Design the last gear of a small toy gearbox, which turns a hexagon shaft 2.5 mm across flats at 23 rpm with 29 mN m, and 40 at a stall. It is driven by a 9-tooth pinion of module 0.5, 20 degrees, with a profile shift of +0.5, whose axis lies 12.25 mm from the shaft's; the reduction is to be 40:9. Measured along the shaft from the end of a 5.6 mm bearing journal, against which the gear is to stop, the pinion's teeth run from 0.8 mm before that end to 3.4 mm past it, where a bigger wheel on the pinion's shaft begins and passes close to the hexagon. A child pushes the gear on by hand, and it must then stay put. We need 100,000 a year.

Forty teeth at module 0.5 give the ratio, and a shift of -0.5 cancels the pinion's, so the 12.25 mm centres come out standard.

At a stall the tooth force is 40 mN m / 10 mm = 4 N. The negative shift leaves the teeth 0.78 mm thick at the root, which makes the form factor about 0.2, so on a face 2.5 mm wide the root sees some 16 MPa. Acetal takes that and runs well without grease. It is injection moulded, with the gate on the web, away from teeth and journal.

The web is 1.2 mm thick inside a rim of similar thickness, so the gear shrinks evenly and stays round. A hub 4.9 mm across lengthens the bore to 2.9 mm, of which 2.4 mm grip the shaft, and still clears the bigger wheel by 0.5 mm.

The hexagon bore has 0.04 mm of play for an easy start. Ribs on three of its flats crush on the shaft and hold the gear along it. A cone at the mouth guides the shaft in.

CAD program (CadQuery, mm):

```python
"""Output gear. Pressed along the hexagon shaft until its face at z = 0 meets the end of the bearing journal."""

import math
import cadquery as cq

O = (0, 0)


def polar(at, length, angle):
    return at[0] + length * math.cos(math.radians(angle)), at[1] + length * math.sin(math.radians(angle))


DRAFT = 0.6
WALL = 1.2
SLIP = 0.04
CRUSH, RIB_R, RIB_ANGLES = 0.1, 0.25, (30, 150, 270)  # each rib of the bore stands CRUSH into the shaft
INNER_M = 0.5
OUTPUT_TEETH = 40
SHIFT = 0.5
HEX_AF = 2.5
OUTPUT_W = 2.5
OUTPUT_HUB_L = 2.9


def lean(length):
    return abs(length) * math.tan(math.radians(DRAFT))


def turned(profile):
    """A profile of (radius, level) revolved about the z axis."""
    return cq.Workplane("XZ").polyline(profile).close().revolve(360, (0, 0), (0, 1))


def stud(d, a, b):
    """A round boss or hole, d across at level a and narrowing toward b."""
    return turned([(0, a), (d / 2, a), (d / 2 - lean(b - a), b), (0, b)])


def ribbed(room, spots, a, b):
    """Leaves a crush rib in room about each of spots, from the mouth a to the floor b."""
    rib = turned([(0, a), (RIB_R - CRUSH - 0.05, a), (RIB_R, a + 0.5), (RIB_R, b), (0, b)])
    for x, y in spots:
        room = room.cut(rib.translate((x, y, 0)))
    return room


def hexagon_bore(body, a, b):
    """Keyed on the hexagon shaft, and held along it by ribs on three flats."""
    spots = [polar(O, HEX_AF / 2 + RIB_R - CRUSH, angle) for angle in RIB_ANGLES]
    room = cq.Workplane("XY", origin=(0, 0, a)).polygon(6, 2 * (HEX_AF + SLIP) / math.sqrt(3)).extrude(b - a)
    throat = a + 0.5
    mouth = turned([(0, a), (1.75, a), (1.2, throat), (0, throat)])
    return body.cut(ribbed(room, spots, a, b)).cut(mouth)


def teeth(module, count, width, shift=0.0, backlash=0.1):
    """An involute spur gear, 20 degrees, with a tooth on the x axis; backlash in modules."""
    pitch, pressure = module * count / 2, math.radians(20)
    base, root, tip = pitch * math.cos(pressure), pitch - module * (1.25 - shift), pitch + module * (1 + shift)
    low = max(base, root)
    middle = (low + tip) / 2

    def involute(angle):
        return math.tan(angle) - angle

    def half(r):
        return math.degrees(
            (math.pi / 2 + 2 * shift * math.tan(pressure) - backlash) / count
            + involute(pressure)
            - involute(math.acos(min(base / r, 1)))
        )

    def spot(r, hand, k):
        return polar(O, r, k * 360 / count + hand * half(r))

    profile = cq.Workplane("XY").moveTo(*spot(root, -1, 0))
    for k in range(count):
        if root < low:
            profile = profile.lineTo(*spot(low, -1, k))
        profile = (
            profile.threePointArc(spot(middle, -1, k), spot(tip, -1, k))
            .lineTo(*spot(tip, 1, k))
            .threePointArc(spot(middle, 1, k), spot(low, 1, k))
        )
        if root < low:
            profile = profile.lineTo(*spot(root, 1, k))
        if k < count - 1:
            profile = profile.lineTo(*spot(root, -1, k + 1))
    return profile.close().extrude(width)


gear = teeth(INNER_M, OUTPUT_TEETH, OUTPUT_W, -SHIFT)
gear = gear.cut(stud(15.6, OUTPUT_W, WALL))
gear = gear.union(stud(4.9, WALL, OUTPUT_HUB_L))
result = hexagon_bore(gear, 0, OUTPUT_HUB_L)
```
